Design the pinion that a small servo motor carries on its shaft, 5,000 a year.
- Datum: the motor's front face. The shaft is plain, 1.5 mm in diameter, and ends at 3.4 mm. A boss round it stands 0.6 mm high.
- The driven wheel lies from 1.75 to 2.65 mm, 8.7 mm away: 49 teeth, module 0.3, 20 degrees, shift -0.5. The ratio is 49:9.
- The pinion enters and turns in a 4.6 mm hole, closed at 3.8 mm.
- It passes 20 mN m at the current limit and runs at up to 28,900 rpm.
- The shaft's far end is open, so it can be supported while something is fitted.
- Nothing may creep off the shaft in service.

Nine teeth of module 0.3 would be undercut without a shift of about 0.47; I use +0.5, which also suits the wheel's -0.5. The root circle is 2.25 mm, so only 0.38 mm of steel surrounds the shaft.

That thin hub decides the material and the fit. Stainless steel 420 is hardened right through and tempered; a case-hardened hub this thin could turn brittle throughout and split under the press fit. The bore is 1.49 mm, a light 0.01 mm press.

The pinion is 2 mm long and pressed on flush with the shaft's end, so it spans 1.4 to 3.4 mm and covers the wheel's face. A chamfer at the motor end leads the shaft in. At the other end a well, 1.6 mm wide and 0.8 mm deep, takes retaining compound against creep. About 1.1 mm of press fit remains; 20 mN m loads it with some 5 MPa of shear.

The part in CadQuery (millimetres):

```python
"""Motor pinion. z = 0 is its motor end, 1.4 mm in front of the motor's front face; +Z points to the shaft's end."""

from math import acos, atan2, cos, hypot, pi, radians, sin, tan
import cadquery as cq

lead_in = 0.2


class Gear:
    def __init__(self, module, teeth, shift, tip_d, angle=20, backlash=0.02):
        self.module = module
        self.teeth = teeth
        self.shift = shift
        self.tip_d = tip_d
        self.angle = angle
        self.backlash = backlash

    @property
    def pitch_r(self):
        return self.module * self.teeth / 2

    @property
    def root_r(self):
        return self.pitch_r - (1.25 - self.shift) * self.module


motor_pinion = Gear(0.3, 9, 0.5, 3.52)
root_fillet = {20: 0.38, 25: 0.3}  # the hob's tip radius in modules, by pressure angle
hard_press = 0.01
motor_pinion_l, well_d, well_l = 2, 1.6, 0.8  # pressed on until it is flush with the shaft's end; the well takes retaining compound
motor_shaft_d = 1.5


def toothed(gear, tip_d=None):
    """Involute teeth with the root fillets that the hob leaves, one tooth on +X; tip_d shortens them."""
    angle, step, tip, nose = radians(gear.angle), 2 * pi / gear.teeth, (tip_d or gear.tip_d) / 2, root_fillet[gear.angle] * gear.module
    thick = gear.module * (pi / 2 + 2 * gear.shift * tan(angle)) - gear.backlash
    nose_x = (pi * gear.module - thick) / 2 - (gear.pitch_r - gear.root_r) * tan(angle) - nose * (1 - sin(angle)) / cos(angle)

    def root(slope):
        """Radius and angle from the tooth's middle of what the hob's nose cuts where it has that slope."""
        x, y = nose_x + nose * sin(slope), gear.root_r + nose * (1 - cos(slope))
        lag = (gear.pitch_r - y) * tan(slope)
        return hypot(lag, y), step / 2 - (x - lag) / gear.pitch_r - atan2(lag, y)

    def flank(r):
        roll = acos(gear.pitch_r * cos(angle) / r)
        return r, thick / (2 * gear.pitch_r) + tan(angle) - angle - tan(roll) + roll

    def spots(polar, side, turn=0):
        return [(r * cos(turn + side * a), r * sin(turn + side * a)) for r, a in polar]

    hollow = [root((pi / 2 - angle) * k / 4) for k in (4, 3, 2)]
    rise = hollow[:1] + [flank(hollow[0][0] + (tip - hollow[0][0]) * k / 4) for k in range(1, 5)]
    outline = cq.Workplane("XY")
    for k in range(gear.teeth):
        turn = k * step
        outline = (
            outline.spline(spots(rise, -1, turn))
            .threePointArc((tip * cos(turn), tip * sin(turn)), spots(rise, 1, turn)[-1])
            .spline(spots(rise[::-1], 1, turn))
            .spline(spots(hollow + [(gear.root_r, step / 2)], 1, turn) + spots(hollow[::-1], -1, turn + step))
        )
    return outline.close()


result = (
    toothed(motor_pinion)
    .extrude(motor_pinion_l)
    .faces("<Z")
    .workplane(origin=(0, 0, 0))
    .cskHole(motor_shaft_d - hard_press, motor_shaft_d + lead_in, 90)
    .faces(">Z")
    .workplane(origin=(0, 0, motor_pinion_l))
    .hole(well_d, well_l)
)
```
